Closing the front of a planetary gearbox, this part carries the output bearings and joins the gearbox to its mount. Zero is the front end of the gear tube, which is 52 mm outside with a 46 mm bore free for 10.5 mm; four radial M4 screws come through it 5.5 mm behind zero, at 45, 135, 225 and 315 degrees, reaching in 5.1 mm. Two 6001 bearings (28 mm outside), a spacer and a 0.3 mm shim make a pack 19.3 mm long that enters from behind and ends 11.5 mm ahead of zero. The mount lies on a face at 10 mm, centres in a 32 mm bore 3.5 mm deep, and is held by four M5 screws on a 40 mm circle at 0, 90, 180 and 270 degrees, reaching in 8 mm. The bearings push sideways with 0.6 kN, 0.9 at peak, and rearward with 500 N. Annual quantity 5,000.

A thick ring full of threads calls for a casting with cores, here die-cast zinc. Eight pockets from the rear and four from the front, between the screws, even out the walls. The seats and faces are then turned and the threads tapped.

The 28 mm bearing bore runs through in one size to a lip of 24 mm bore, 1.5 mm thick, which stops the pack in front. Behind it a circlip sits in a 29.4 mm groove. The 500 N shears the 1.4 mm of zinc behind that groove at 500 / (π x 29.4 x 1.4) = 4 MPa.

The rear spigot is 45.96 mm and the front pilot 31.96 x 3 mm, both slip fits. The M5 threads are 9.5 mm deep for the screws' 8 mm. The radial M4 threads are 6.2 mm deep and can't go deeper: the drill's tip already ends 0.7 mm from the bearing bore.

The model, in CadQuery:

```python
"""Output flange."""

import math
import cadquery as cq

PITCH = {2.5: 0.45, 3: 0.5, 4: 0.7, 5: 0.8}  # metric coarse threads
DRILL_POINT = 118
EDGE, LEAD = 0.3, 0.5  # broken edge, lead-in chamfer
STOCK, CAST_R = 0.4, 0.5  # die castings: left for turning, radius of inside corners
DRAFT_ZINC = 2
SLIP = 0.04
B6001 = (12, 28, 8, 17.1)
HOUSING_L, COVER_T = 97.5, 6
GASKET_GAP = 0.8
GEAR_D, INPUT_RIM, RING_L, OUTPUT_L = 52, 2.5, 53, 10
RADIAL_Z = 5.5
RADIAL_ANGLES = (45, 135, 225, 315)
FLANGE_SEAT = 46
FLANGE_SEAT_L = 10.5
RADIAL_THREAD = 6.2
RADIAL_DRILL = 7.3
OUTPUT_PILOT, OUTPUT_PILOT_H, OUTPUT_PCD, OUTPUT_THREAD, OUTPUT_DRILL = 32, 3, 40, 9.5, 12
OUTPUT_LIP_D = 24
OUTPUT_LIP = 1.5
SPACER_L = 3
SHIM_T = 0.3
REAR_POCKET, FRONT_POCKET, POCKET_DEPTH = (18.8, 4.4, 11), (20.2, 5.6, 50), 8.5  # radius, width and arc
BORE_CLIP = (29.4, 1.3, 1.2)
X_HOUSING = COVER_T + GASKET_GAP
X_FLANGE = X_HOUSING + HOUSING_L + GASKET_GAP
X_FACE = X_FLANGE + COVER_T
X_RING = X_FACE + INPUT_RIM
X_OUTPUT = X_RING + RING_L
X_COLLAR = X_OUTPUT + OUTPUT_L
X_SHAFT_CLIP = X_COLLAR + OUTPUT_PILOT_H - OUTPUT_LIP
X_OUTPUT_BEARING = X_SHAFT_CLIP - 2 * B6001[2] - SPACER_L
X_SHIM = X_OUTPUT_BEARING - SHIM_T


def polar(radius, angle):
    return radius * math.cos(math.radians(angle)), radius * math.sin(math.radians(angle))


def on_circle(radius, angles):
    return [polar(radius, angle) for angle in angles]


def chamfered(corners):
    """The corners of a turned section, with each chamfer as its two ends."""
    points = []
    for k, corner in enumerate(corners):
        if len(corner) == 2:
            points.append(corner)
            continue
        for near in (corners[k - 1], corners[(k + 1) % len(corners)]):
            share = corner[2] / math.dist(corner[:2], near[:2])
            points.append(tuple(a + (b - a) * share for a, b in zip(corner[:2], near[:2])))
    return points


def turned(corners):
    return cq.Workplane("XZ").polyline(chamfered(corners)).close().revolve(360, (0, 0, 0), (0, 1, 0))


def arc_pocket(radius, width, arc):
    """The room of a cored pocket, from its mouth at the origin upward, centred on the X axis."""
    inner, outer, half = radius - width / 2, radius + width / 2, arc / 2
    return (
        cq.Workplane("XY")
        .moveTo(*polar(outer, -half))
        .threePointArc((outer, 0), polar(outer, half))
        .tangentArcPoint(polar(inner, half), relative=False)
        .threePointArc((inner, 0), polar(inner, -half))
        .tangentArcPoint(polar(outer, -half), relative=False)
        .close()
        .extrude(POCKET_DEPTH, taper=DRAFT_ZINC)
        .faces(">Z")
        .edges()
        .fillet(CAST_R)
    )


def tapped_hole(size, thread, drilled):
    """The room of a blind tapped hole, from its chamfered mouth at the origin downward."""
    core = (size - PITCH[size]) / 2
    tip = core / math.tan(math.radians(DRILL_POINT / 2))
    return turned([(0, EDGE), (size / 2 + 2 * EDGE, EDGE), (size / 2, -EDGE), (size / 2, -thread), (core, -thread), (core, -drilled), (0, -drilled - tip)])


SEAT_R = (FLANGE_SEAT - SLIP) / 2
OUTPUT_TOP = OUTPUT_L + OUTPUT_PILOT_H
OUTPUT_HOLES = on_circle(OUTPUT_PCD / 2, range(0, 360, 90))
BORE_CLIP_Z = X_SHIM - BORE_CLIP[1] - X_OUTPUT
OUTPUT_SECTION = [(B6001[1] / 2, -FLANGE_SEAT_L, EDGE), (SEAT_R, -FLANGE_SEAT_L, LEAD), (SEAT_R, 0), (GEAR_D / 2, 0), (GEAR_D / 2, OUTPUT_L, LEAD),
                  ((OUTPUT_PILOT - SLIP) / 2, OUTPUT_L), ((OUTPUT_PILOT - SLIP) / 2, OUTPUT_TOP, LEAD), (OUTPUT_LIP_D / 2, OUTPUT_TOP), (OUTPUT_LIP_D / 2, OUTPUT_TOP - OUTPUT_LIP),
                  (B6001[1] / 2, OUTPUT_TOP - OUTPUT_LIP)]
OUTPUT_PARTING = OUTPUT_L + STOCK

flange = turned(OUTPUT_SECTION)

# cored between the screws, for even walls
rear_pocket = arc_pocket(*REAR_POCKET).translate((0, 0, -FLANGE_SEAT_L - STOCK))
for angle in [22.5 + 45 * k for k in range(8)]:
    flange = flange.cut(rear_pocket.rotate((0, 0, 0), (0, 0, 1), angle))
front_pocket = arc_pocket(*FRONT_POCKET).rotate((0, 0, 0), (1, 0, 0), 180).translate((0, 0, OUTPUT_PARTING))
for angle in RADIAL_ANGLES:
    flange = flange.cut(front_pocket.rotate((0, 0, 0), (0, 0, 1), angle))

flange = flange.cut(cq.Workplane("XY", origin=(0, 0, BORE_CLIP_Z)).circle(BORE_CLIP[0] / 2).extrude(BORE_CLIP[1]))

output_hole = tapped_hole(5, OUTPUT_THREAD, OUTPUT_DRILL)
for x, y in OUTPUT_HOLES:
    flange = flange.cut(output_hole.translate((x, y, OUTPUT_L)))

radial_hole = tapped_hole(4, RADIAL_THREAD, RADIAL_DRILL).rotate((0, 0, 0), (0, 1, 0), 90).translate((SEAT_R, 0, -RADIAL_Z))
for angle in RADIAL_ANGLES:
    flange = flange.cut(radial_hole.rotate((0, 0, 0), (0, 0, 1), angle))

result = flange
```
